- Job: hold and insulate a 4 mm pin contact, and latch to a standard solar plug.
- Datum: z = 0 at the gland nut's front face, z toward the plug, whose face stops at z = 35.
- Plug: barrel 8.0 mm, 22.5 mm long; its first 4.5 mm is 9.2 mm with an O-ring 10.4 mm across. Two arms 5.8 mm wide lie 6.6 to 7.8 mm off the axis; their hooks reach 8.6 mm, 6.75 mm past the plug's face, undercut 15°.
- System sizes: sleeve 12; mouth 9.7 x 5; bore 8.1, 23 deep; slots 6.8 x 2.2 mm.
- Contact, from behind: collar 6.5 mm, z = 8 to 9.95; pin 4.0 mm to z = 25.
- Retaining ring: 7.2 mm across flats, z = 0 to 10, with barbs.
- Gland: M15 x 1.5 nut; 10.6 mm seal bead, z = -8 to -5.5; a crown bears at z = -8 and must not turn.
- 80 N pull, 1000 V, V-0, IP67, -40 to +85 °C.
- 500,000 a year.

Flame-retardant polyamide 6 is tough enough for the latch's catches. It is injection moulded in split halves with a core from each end, so the long bores widen toward their cores.

From behind come a 10 mm seat for the seal and a 7.5 mm bore for the ring. One step at z = 10 stops both ring and contact. A 4.2 mm hole ahead of it centres the pin.

In front, cones lead the O-ring into the mouth and the barrel into the bore. Each latch slot passes under a bridge 6.3 mm long. Behind it the hook springs out into a side notch and catches by 0.7 mm. The catch has the hook's 15° undercut, so a pull draws them together. At 40 N a side, 0.7 x 5.8 mm of catch carries about 10 MPa.

Two lugs on the threaded stub's end hold the crown. The 18.8 mm body has flat sides with cored pockets, which keep the walls from getting thick.

The model, in build123d:

```python
"""Receptacle housing."""

import math
from build123d import *

DRAFT, BORE_DRAFT = 1, 0.5
BODY_D, FLATS, BLEND_R = 18.8, 10.4, 4
FLANGE_Z = (0.8, 2.5)  # a tight nut stands clear of the flange, with half a turn in hand
COLLAR_D, COLLAR_Z, CONE_Z = 13.2, 4.8, 7.2
POCKET_X, POCKET_W, POCKET_DEPTH = 6.1, 2.4, 3.5
THREAD_D = 15
STUB_L = 8
LUG_W, LUG_L = 2, 0.8  # two lugs keep the crown from turning with the nut
SEAT_D, SEAT_Z = 10, -5.5  # the cable seal's seat
CHAMBER_D, STEP_Z = 7.5, 10  # the retaining ring's bore, and the step that stops both ring and contact
RECEPTACLE_L, SLEEVE_D = 35, 12
MOUTH_D, MOUTH_L, BORE_D, BORE_L = 9.7, 5, 8.1, 23
ENTRY_D, LEAD_IN = 10.7, 1  # cones lead the O-ring into the mouth and the nose into the bore
RECEPTACLE_POCKETS = [(3, 10.5), (12, 23)]
BRIDGE_L, NOTCH_L, NOTCH_SLOPE = 6.3, 4.8, 0.8
NOTCH_X = 5.3  # the notch's floor, which stops a pressed arm
SLOT_IN, SLOT_OUT, SLOT_W = 5.7, 7.9, 6.8
GUIDE_D = 4.2  # the hole that centres the pin
UNDERCUT = 15  # of hook and catch, so that a pull draws the hook further in
CROWN_D = 13


def slope(length, angle=BORE_DRAFT):
    return length * math.tan(math.radians(angle))


def turned(*points):
    """A solid of revolution about Z through (radius, z) points."""
    with BuildPart() as part:
        with BuildSketch(Plane.XZ):
            Polygon(*points, align=None)
        revolve(axis=Axis.Z)
    return part.part


def housing_body(length, core_d, pockets):
    """Flat-sided body with its cored pockets, flange, collar and threaded stub."""
    with BuildPart() as body:
        with BuildSketch(Plane.XZ), Locations((0, sum(FLANGE_Z) / 2)):
            Rectangle(BODY_D + 2, FLANGE_Z[1] - FLANGE_Z[0])
        extrude(amount=BODY_D / 2 + 1, both=True, taper=BORE_DRAFT)
        with BuildSketch(Plane.XY.offset(length)) as section:
            Rectangle(BODY_D + 2, FLATS)
            Circle(core_d / 2)
            fillet(section.vertices().filter_by(lambda v: abs(v.X) < core_d / 2), BLEND_R)
        extrude(amount=sum(FLANGE_Z) / 2 - length)
        Cylinder(BODY_D / 2, 3 * length, mode=Mode.INTERSECT)
        for side in (1, -1):
            with BuildSketch(Plane.XZ.offset(side * FLATS / 2)):
                for z0, z1 in pockets:
                    with Locations((POCKET_X, (z0 + z1) / 2), (-POCKET_X, (z0 + z1) / 2)):
                        RectangleRounded(POCKET_W, z1 - z0, 0.4)
            extrude(amount=-side * POCKET_DEPTH, taper=DRAFT, mode=Mode.SUBTRACT)
        with Locations((0, 0, -STUB_L)):  # the lugs, which the bore parts
            Cylinder(CROWN_D / 2, 2 * LUG_L)
            with GridLocations(0, CROWN_D + LUG_W, 1, 2):
                Box(CROWN_D, CROWN_D, 2 * LUG_L, mode=Mode.SUBTRACT)
        r, z = THREAD_D / 2, sum(FLANGE_Z) / 2
        add(turned((0, -STUB_L), (r - 0.8, -STUB_L), (r, 0.8 - STUB_L), (r, z), (COLLAR_D / 2, z), (COLLAR_D / 2, COLLAR_Z),
                   (core_d / 2 - 0.1, CONE_Z), (0, CONE_Z)))
    return body.part


def rear_bore(*front):
    """Seal seat and ring's bore, each with a lead-in, then the given (radius, z) points of the contact's guide."""
    seat, chamber, end = SEAT_D / 2, CHAMBER_D / 2 + slope(STEP_Z - SEAT_Z - 1), -STUB_L - LUG_L
    return turned((0, end), (seat + 0.65, end), (seat + 0.6, -STUB_L), (seat, 0.8 - STUB_L), (seat, SEAT_Z), (chamber + 0.35, SEAT_Z), (chamber, SEAT_Z + 1),
                  (CHAMBER_D / 2, STEP_Z), *front, (0, front[-1][1]))


def receptacle_bores():
    """The room of the rear core, and that of the front core with its two latch slots."""
    face, ledge, floor, mouth, bore = RECEPTACLE_L, RECEPTACLE_L - MOUTH_L, RECEPTACLE_L - BORE_L, MOUTH_D / 2, BORE_D / 2
    rear = rear_bore((GUIDE_D / 2 + 0.5, STEP_Z), (GUIDE_D / 2, STEP_Z + 0.7), (GUIDE_D / 2, floor))
    with BuildPart() as front:
        add(turned((0, floor), (bore, floor), (bore + slope(ledge - LEAD_IN - floor), ledge - LEAD_IN), (mouth, ledge),
                   (mouth + slope(MOUTH_L - LEAD_IN), face - LEAD_IN), (ENTRY_D / 2, face), (0, face)))
        with BuildSketch(Plane.XY.offset(face - BRIDGE_L - 0.3)):
            with GridLocations(SLOT_IN + SLOT_OUT, 0, 2, 1):
                Rectangle(SLOT_OUT - SLOT_IN, SLOT_W)
        extrude(amount=BRIDGE_L + 0.3, taper=-BORE_DRAFT)
    return rear, front.part


catch = RECEPTACLE_L - BRIDGE_L
with BuildPart() as part:
    add(housing_body(RECEPTACLE_L, SLEEVE_D, RECEPTACLE_POCKETS))
    with BuildSketch(Plane.XZ):  # notches in which the hooks catch
        x0, x1 = NOTCH_X, BODY_D / 2 + 0.5
        Polygon((x0, catch - NOTCH_L), (x1, catch - NOTCH_L - NOTCH_SLOPE), (x1, catch + slope(x1 - SLOT_OUT, UNDERCUT)),
                (SLOT_OUT - 0.4, catch - slope(0.4, UNDERCUT)), (x0, catch - slope(0.4, UNDERCUT)), align=None)
        mirror(about=Plane.YZ)
    extrude(amount=FLATS / 2 + 0.2, both=True, taper=-DRAFT, mode=Mode.SUBTRACT)
    add(receptacle_bores(), mode=Mode.SUBTRACT)

result = part.part
```
